Two shafts in a clear-bodied toy robot meet at right angles, one level and one vertical, and turn at the same 360 rpm. Design the bevel gear for the level shaft; it is the first thing that a child sees turning.

Measure from the point where the axes cross. The partner below is nylon: 16 teeth, module 1.125 at its 18 mm pitch circle, 20° pressure angle, teeth from 4.4 to 10.4 mm below the point. The level shaft is steel, 2 mm across with a straight knurl. It comes from behind and ends 3.5 mm short of the point. The next gear on it begins 20.6 mm behind the point. The gear goes on from the front, last, and must not slip when the motor jams, at 63 mN m. We need 100,000 a year.

Equal speeds at a right angle call for a mitre gear with the partner's 16 teeth and module, and teeth over the same 4.4 to 10.4 mm from the crossing point. The tips are cut off to a cylinder 19.6 mm across, so the large end has no thin edges.

Since the partner is nylon, this one is moulded in acetal, which also takes a bright colour.

The jam torque must pass through a press fit on a 2 mm shaft, so the bore is made long. A 5.6 mm hub carries it back to 13 mm from the crossing point, which gives 8.4 mm of grip past the lead-in and leaves 7.6 mm to the next gear. The knurl then sees 63 N / (π × 2 × 8.4) = 1.2 MPa of shear. The bore is 1.98 mm with a 0.2 mm lead-in.

A solid back would be thick and sink as it cools. A ring 3.8 mm deep is cored out round the hub, and widens toward the back like the teeth.

The part in build123d (millimetres):

```python
"""Front bevel. The axes cross at the origin; the level shaft lies along z, which points to the front."""

import math
from build123d import *

pin_taper = 0.6  # draft of the hub
tight = 0.02  # interference of a moulded bore on a knurled shaft
shaft_d = 2.0
coarse = 1.125
bevel_teeth = 16


def level(axis, at):
    """The plane across an axis. Its coordinates are (y, z), (x, z) or (x, y)."""
    return {"X": Plane.YZ.offset(at), "Y": Plane.XZ.offset(-at), "Z": Plane.XY.offset(at)}[axis]


def tan(angle):
    return math.tan(math.radians(angle))


def counterclockwise(outline):
    area = sum(a[0] * b[1] - b[0] * a[1] for a, b in zip(outline, [*outline[1:], outline[0]]))
    return list(outline) if area > 0 else list(reversed(outline))


def sketch(axis, at, outline, r=0):
    with BuildSketch(level(axis, at)) as face:
        Polygon(*counterclockwise(outline))
        if r:
            fillet(face.vertices(), r)
    return face.sketch


def lathe(axis, centres, profile, mode=Mode.ADD):
    """Revolves a profile of (radius, place along the axis) about each centre."""
    with BuildPart() as round_body:
        revolve(sketch("Y", 0, [(r, -at if axis == "Y" else at) for r, at in profile]), Axis.Z)
    with Locations(level(axis, 0)), Locations(*centres):
        add(round_body.part, mode=mode)


def post(axis, centres, d, start, end, angle=pin_taper, mode=Mode.ADD):
    """Round posts, d across at start and drafted toward end."""
    lathe(axis, centres, [(0, start), (d / 2, start), (d / 2 - abs(end - start) * tan(angle), end), (0, end)], mode)


def hole(axis, centres, d, start, end, angle=0, lead=0):
    """Cored holes from their mouth at start, with a lead-in chamfer."""
    way = math.copysign(1, end - start)
    mouth = [(d / 2 + lead, start), (d / 2, start + way * lead)] if lead else [(d / 2, start)]
    lathe(axis, centres, [(0, start), *mouth, (d / 2 - abs(end - start) * tan(angle), end), (0, end)], Mode.SUBTRACT)


centre = [(0, 0)]


def half_tooth(module, teeth, r, backlash):
    """Half the angle of a 20 degree involute tooth at radius r, in radians."""
    base = module * teeth / 2 * math.cos(math.radians(20))
    pressure = math.acos(min(base / r, 1))
    return (math.pi / 2 - backlash / module) / teeth + tan(20) - math.radians(20) - math.tan(pressure) + pressure


def polar(r, angle):
    return r * math.cos(angle), r * math.sin(angle)


def bevel(module, teeth, near, far):
    """A mitre gear with its apex at the origin, its teeth between z = -near and z = -far."""
    pitch, virtual = module * teeth / 2, teeth * math.sqrt(2)
    outline = []
    for k in range(teeth):
        for side, heights in ((-1, (-1.25, 0, 0.5, 0.95)), (1, (0.95, 0.5, 0, -1.25))):
            for h in heights:
                r = module * (virtual / 2 + h)
                spread = half_tooth(module, virtual, r, 0.08 * module) * math.sqrt(2) * (1.06 if h < 0 else 1)
                outline.append(polar(tan(45 + math.degrees(math.atan(h * module / (pitch * math.sqrt(2))))), 2 * math.pi * k / teeth + side * spread))
    loft([sketch("Z", -z, [(x * z, y * z) for x, y in outline]) for z in (near, far)], ruled=True)
    post("Z", centre, 2 * pitch + 1.4 * module, -far, -near, 0, Mode.INTERSECT)


bore = shaft_d
hub = 13

with BuildPart() as gear:
    bevel(coarse, bevel_teeth, 4.4, 10.4)
    lathe("Z", centre, [(2.8, -10.4), (2.9, -6.6), (3.8, -6.6), (6.6, -10.4)], Mode.SUBTRACT)
    post("Z", centre, 5.6, -10.4, -hub)
    hole("Z", centre, bore - tight, -hub, -4.4, lead=0.2)

result = gear.part
```
